Rain must not get into the top of a robot's mast, where the camera head is screwed on. The head's round foot, 200 mm across, stands 2 mm above the flat plastic roof of the mast. That gap is fixed by four metal sleeves, 17 mm across, which come up through the roof at a radius of 90 mm, at −10°, 55°, 125° and 190°. In the middle the roof has a 66 mm opening for the head's lead. Design the seal for the gap, for IP54 and 60 robots a year. The head comes off for service now and then, and its four screws should not have to fight the seal.

The sleeves already carry the head, so the seal only has to fill the gap. Soft closed-cell foam does that with little force; open-cell foam would soak up the rain and let it through. At 3 mm thick it is squeezed by a third to 2 mm, which takes up a slightly wavy plastic roof.

It is a flat ring, 194 mm outside and 136 mm inside, well clear of the lead's opening. The sleeves pass through it in 17 mm holes, so the foam also fits snugly round each of them, where water could follow the metal down.

Those holes reach 98.5 mm from the centre, further than the ring's 97 mm edge, and would break out of it. Round ears therefore keep 3 mm of foam around every sleeve. They show 1.5 mm past the foot's edge, which I accept. The whole shape is laser-cut from sheet in one go, without a cutting die.

CAD program (OpenSCAD, mm):

```openscad
// Roof gasket.

$fn = 96;

eps = 0.01;

HEAD_POST_R = 90;
POST_SLEEVE = 17;
function polar(radius, degrees) = [radius * cos(degrees), radius * sin(degrees)];
HEAD_POSTS = [for (angle = [-10, 55, 125, 190]) polar(HEAD_POST_R, angle)];
ROOF_GASKET = 3;

module at_head_posts() {
    for (post = HEAD_POSTS)
        translate(post) children();
}

module gasket() {
    linear_extrude(ROOF_GASKET)
        difference() {
            union() {
                difference() {
                    circle(HEAD_POST_R + 7, $fn = 288);
                    circle(HEAD_POST_R - 22, $fn = 288);
                }
                at_head_posts() circle(POST_SLEEVE / 2 + 3);
            }
            at_head_posts() circle(POST_SLEEVE / 2);
        }
}

gasket();
```
